- Carries motor, gear pins, lower output bearing and angle sensor of a small servo.
- Datum: case centre at the lower joint, z up. Case 39 x 20 mm; upper joint z 5.1.
- Below: metal band, register 37 x 18 mm, 1.1 mm deep. Above: cover, 36.6 x 17.6 mm inside.
- x -10: 17 mm motor, face z 2.6, pilot 5 x 0.8 mm, M1.6 holes at y ±5; 3.84 mm pinion up to z 6.2. Above it a fixed 2 mm pin from z 6.95, inside a turning cup of 7 mm bore, z 6.25 to 10.15.
- x -1: bush 3.5 x 2 mm, top z 4.7; wheel 15.4 x 1 mm from z 4.75, meshing with the pinion.
- x 9.5: bearing 6 x 10 x 3 mm from z 6.4, inner ring fixed, 175 N; 3.1 mm drive rod through it to a 10 mm square sensor, rotor top z 1.5, screws y ±6.8.
- Four 2 mm case screws, x ±17.2, y ±7.7.
- 20,000 a year.

Every gear centre depends on this part, so motor pilot, bush seat, post and bearing spigot are moulded together in PA6-GF30, on a 1.2 mm floor.

The fixed pin shares the motor's axis. It is pressed into a 1.98 mm bore in a 6.4 mm post, which is hollow below to house the motor pinion. The post is cut flat on the wheel's side, which opens a window where the teeth meet. The output boss is cut flat too, so the wheel slides in sideways through a 15.7 mm gap. The flats run straight up so that the mould opens. Only round the pin, from z 6.4 up, does a 4.2 mm core stand about 1 mm proud of the post's flat: it gives the pin 1.1 mm of wall, and the mould's core pin for the pinion room shapes its underside from below.

The bearing's inner ring sits on a 5.99 mm spigot. At 175 N and 1.5 mm lever, its root sees about 15 MPa. Ribs on both faces of the floor tie this boss to three walls. Tabs 0.8 mm thick, with 0.05 mm play, locate the layers above and below.

The model, in build123d:

```python
"""Deck. Here z counts from the servo's base: the lower joint, which is the brief's z 0, lies at 17.8."""

import math
from functools import cache
from build123d import *

LENGTH = 39
WIDTH = 20
CORNER_R = 1.4
WALL = 1.2
DRAFT = 0.5
LEAD_IN = 0.3
ROOT_R = 0.4  # inside corners of the mouldings
DECK_Z = 17.8
COVER_Z = 22.9
SCREW_X, SCREW_Y = 17.2, 7.7
SCREW_HOLE = 2.2
SCREW_BOSS_D = 3.8
TAB_T, TAB_H, TAB_PLAY = 0.8, 0.9, 0.05  # tabs that locate each layer in the next
CORNERS = [(sx * SCREW_X, sy * SCREW_Y) for sx in (1, -1) for sy in (1, -1)]
OUT_X = 9.5
LAST_CENTRES, FIRST_CENTRES = 10.5, 9
MID_X = OUT_X - LAST_CENTRES
MOTOR_X = MID_X - FIRST_CENTRES
FLOOR_Z = 22.3
POST_D, POST_Z, POST_ROOM_D, POST_ROOM_Z, POST_BORE = 6.4, 27.7, 4.3, 24.2, 1.98  # far pin's post over the motor pinion
SHOULDER_D, SWEEP_D, COUPLING_HOLE = 6.9, 15.7, 3.35  # output boss, and the room for wheel 1
BRACE_T, BRACE_PITCH, BRACE_HUB_D = 1.2, 4, 8  # ribs on both faces of the floor tie the output boss to three walls
BRACE_FOOT, BRACE_TOP = 19.6, 23.9
REGISTER_WALL = 1
MOTOR_D = 17
MOTOR_Z = 20.4
MOTOR_PLAY = 0.04
MOTOR_BOSS_D = 5
MOTOR_BOSS_H = 0.8
MOTOR_SCREW_D = 1.6
MOTOR_SCREW_Y = 5
FAR_PIN_Z = 24.75
BUSH_SEAT_D = 3.46
BUSH_BOSS_D = 5.8
BUSH_Z = 20.5
BEARING_W = 3
LOWER_BEARING_Z = 24.2
JOURNAL_D = 5.99
POT_SIDE = 10
POT_H = 4.4
POT_EAR_T = 0.8
POT_SCREW_Y = 6.8
POT_SCREW_D = 1.7
POT_SCREW_L = 5
POT_PILOT = 1.4
POT_GAP = 0.3  # it seats on its ears alone, and its rotor runs clear of the deck
POT_Z = BRACE_FOOT - POT_GAP - POT_H


def tan(degrees):
    return math.tan(math.radians(degrees))


def outline(inset, z):
    """The case's plan at height z, drawn in by inset."""
    with BuildSketch(Plane.XY.offset(z)) as plan:
        RectangleRounded(LENGTH - 2 * inset, WIDTH - 2 * inset, max(CORNER_R - inset, 0.9))
    return plan.sketch


def discs(d, z, places):
    with BuildSketch(Plane.XY.offset(z)) as plan:
        with Locations(*places):
            Circle(d / 2)
    return plan.sketch


def pads(length, width, z, places):
    with BuildSketch(Plane.XY.offset(z)) as plan:
        with Locations(*places):
            Rectangle(length, width)
    return plan.sketch


def corner_blocks(reach, z):
    """The four corners round the case screws, reaching so far inward from each screw."""
    with BuildSketch(Plane.XY.offset(z)) as plan:
        with Locations(*[(x + math.copysign(reach, x), y + math.copysign(reach, y)) for x, y in CORNERS]):
            RectangleRounded(4 * reach, 4 * reach, reach)
    return plan.sketch


def turned(points, x=0, y=0, z=0):
    """A solid of revolution about the upright axis through x, y, from (radius, height) corners."""
    with BuildPart() as body:
        with BuildSketch(Plane.XZ):
            Polygon(*points, align=None)
        revolve(axis=Axis.Z)
    return body.part.moved(Location((x, y, z)))


def seat(d, depth, x, y, z, lead=LEAD_IN):
    """A round seat with a lead-in, its mouth at z; a negative depth goes down."""
    way = math.copysign(1, depth)
    return turned([(0, 0), (d / 2 + lead * tan(30), 0), (d / 2, way * lead), (d / 2, depth), (0, depth)], x, y, z)


def locating_tabs(sides, ends, z, height, wall=WALL):
    """Tabs just inside the next layer's wall, with a lead-in. sides: (x, length) on both long walls; ends: (end, y, length)."""
    inset = wall + TAB_PLAY + TAB_T / 2
    with BuildPart() as tabs:
        with BuildSketch(Plane.XY.offset(z)):
            for x, length in sides:
                with Locations((x, WIDTH / 2 - inset), (x, inset - WIDTH / 2)):
                    Rectangle(length, TAB_T)
            for end, y, length in ends:
                with Locations((end * (LENGTH / 2 - inset), y)):
                    Rectangle(TAB_T, length)
        extrude(amount=height)
        tips = tabs.edges().group_by(Axis.Z)[-1 if height > 0 else 0]
        outer = [e for e in tips if min(LENGTH / 2 - abs(e.center().X), WIDTH / 2 - abs(e.center().Y)) < inset - TAB_T / 4]
        chamfer(outer, LEAD_IN)
    return tabs.part


def pinion_room():
    """The motor's pilot seat, and the room for its pinion under the post."""
    with BuildPart() as room:
        add(seat(MOTOR_BOSS_D + MOTOR_PLAY, MOTOR_BOSS_H + 0.1, MOTOR_X, 0, MOTOR_Z))
        extrude(discs(POST_ROOM_D, MOTOR_Z, [(MOTOR_X, 0)]), amount=POST_ROOM_Z - MOTOR_Z, taper=DRAFT)
    return room.part


def coupling_hole():
    top = LOWER_BEARING_Z + BEARING_W
    with BuildPart() as hole:
        extrude(discs(COUPLING_HOLE, top, [(OUT_X, 0)]), amount=BRACE_FOOT - top, taper=-DRAFT)
    return hole.part


def braces(z, to, inset):
    """The output boss's hub and its six ribs, on one face of the floor."""
    span, run = WIDTH - 2 * inset, LENGTH / 2 - inset - OUT_X
    with BuildPart() as ribs:
        extrude(discs(BRACE_HUB_D, z, [(OUT_X, 0)]), amount=to - z, taper=DRAFT)
        for offset in (BRACE_PITCH / 2, -BRACE_PITCH / 2):
            extrude(pads(BRACE_T, span, z, [(OUT_X + offset, 0)]), amount=to - z, taper=DRAFT)
            extrude(pads(run, BRACE_T, z, [(OUT_X + run / 2, offset)]), amount=to - z, taper=DRAFT)
    return ribs.part


def deck_bush_seat():
    return seat(BUSH_SEAT_D, BUSH_Z - FLOOR_Z, MID_X, 0, FLOOR_Z)


@cache
def make_deck():
    under = FLOOR_Z - WALL
    pot_screws = [(OUT_X, POT_SCREW_Y), (OUT_X, -POT_SCREW_Y)]
    motor_screws = [(MOTOR_X, MOTOR_SCREW_Y), (MOTOR_X, -MOTOR_SCREW_Y)]
    with BuildPart() as deck:
        extrude(outline(0, COVER_Z), amount=DECK_Z - COVER_Z, taper=DRAFT)
        # hollows above and below the floor
        with BuildPart(mode=Mode.SUBTRACT) as hollows:
            extrude(outline(WALL + 0.1, DECK_Z), amount=under - DECK_Z, taper=DRAFT)
            extrude(outline(WALL + 0.1, FLOOR_Z), amount=COVER_Z - FLOOR_Z)
            extrude(corner_blocks(SCREW_BOSS_D / 2, DECK_Z), amount=COVER_Z - DECK_Z, taper=-DRAFT, mode=Mode.SUBTRACT)
            fillet(hollows.edges().filter_by_position(Axis.Z, under - 0.01, under + 0.01), ROOT_R)
        add(locating_tabs([(11, 8), (-12, 6)], [(1, 0, 7), (-1, 0, 7)], FLOOR_Z, COVER_Z + TAB_H - FLOOR_Z))
        add(locating_tabs([(1.5, 4)], [(1, 0, 7), (-1, 5.2, 1.4), (-1, -5.2, 1.4)], under, DECK_Z - TAB_H - under, REGISTER_WALL))
        # underneath: bush boss, room and seat for the motor, braces, potentiometer bosses and ribs
        extrude(discs(BUSH_BOSS_D, under, [(MID_X, 0)]), amount=BUSH_Z - 1 - under)
        extrude(discs(MOTOR_D + 0.2, DECK_Z, [(MOTOR_X, 0)]), amount=BUSH_Z + 0.1 - DECK_Z, mode=Mode.SUBTRACT)
        with BuildSketch(Plane.XY.offset(under)):
            with Locations((MOTOR_X, 0)):
                Circle(MOTOR_BOSS_D / 2 + WALL)
                SlotCenterToCenter(2 * MOTOR_SCREW_Y, SCREW_BOSS_D, rotation=90)
        extrude(amount=MOTOR_Z - under)
        add(braces(under, BRACE_FOOT, REGISTER_WALL))
        extrude(discs(2 * POT_SCREW_D, POT_Z + POT_EAR_T, pot_screws), amount=under - POT_Z - POT_EAR_T, taper=-DRAFT)
        extrude(pads(2 * POT_SCREW_D - 0.2, 2, DECK_Z, [(x, y + math.copysign(1, y)) for x, y in pot_screws]), amount=under - DECK_Z, taper=-DRAFT)
        reach = POT_SIDE / 2 + TAB_PLAY + TAB_T / 2
        extrude(pads(TAB_T, POT_SIDE - 2, under, [(OUT_X + reach, 0), (OUT_X - reach, 0)]), amount=POT_Z + POT_H - TAB_H - under)
        # on top: the far pin's post and the output boss with the lower bearing's spigot, all flattened where wheel 1 slides in
        with BuildPart():
            extrude(discs(POST_D, FLOOR_Z, [(MOTOR_X, 0)]), amount=POST_Z - FLOOR_Z, taper=DRAFT)
            add(braces(FLOOR_Z, BRACE_TOP, WALL + TAB_PLAY + LEAD_IN))
            extrude(discs(SHOULDER_D, BRACE_TOP, [(OUT_X, 0)]), amount=LOWER_BEARING_Z - BRACE_TOP)
            r = JOURNAL_D / 2
            add(turned([(0, 0), (r, 0), (r, BEARING_W - LEAD_IN), (r - LEAD_IN / 2, BEARING_W), (0, BEARING_W)], OUT_X, 0, LOWER_BEARING_Z))
            extrude(pads(SWEEP_D, WIDTH, FLOOR_Z, [(MID_X, 0)]), amount=POST_Z - FLOOR_Z, taper=-DRAFT, mode=Mode.SUBTRACT)
            extrude(discs(POST_ROOM_D - 0.1, POST_ROOM_Z, [(MOTOR_X, 0)]), amount=POST_Z - POST_ROOM_Z, taper=DRAFT)
        # holes
        add([pinion_room(), coupling_hole(), deck_bush_seat()], mode=Mode.SUBTRACT)
        add(seat(POST_BORE, FAR_PIN_Z - POST_Z, MOTOR_X, 0, POST_Z), mode=Mode.SUBTRACT)
        extrude(discs(SCREW_HOLE, DECK_Z, CORNERS), amount=COVER_Z - DECK_Z, mode=Mode.SUBTRACT)
        extrude(discs(MOTOR_SCREW_D + 0.2, MOTOR_Z, motor_screws), amount=FLOOR_Z - MOTOR_Z, mode=Mode.SUBTRACT)
        for x, y in pot_screws:
            add(seat(POT_PILOT, POT_SCREW_L - POT_EAR_T + 0.6, x, y, POT_Z + POT_EAR_T), mode=Mode.SUBTRACT)
    return deck.part


result = make_deck()
```
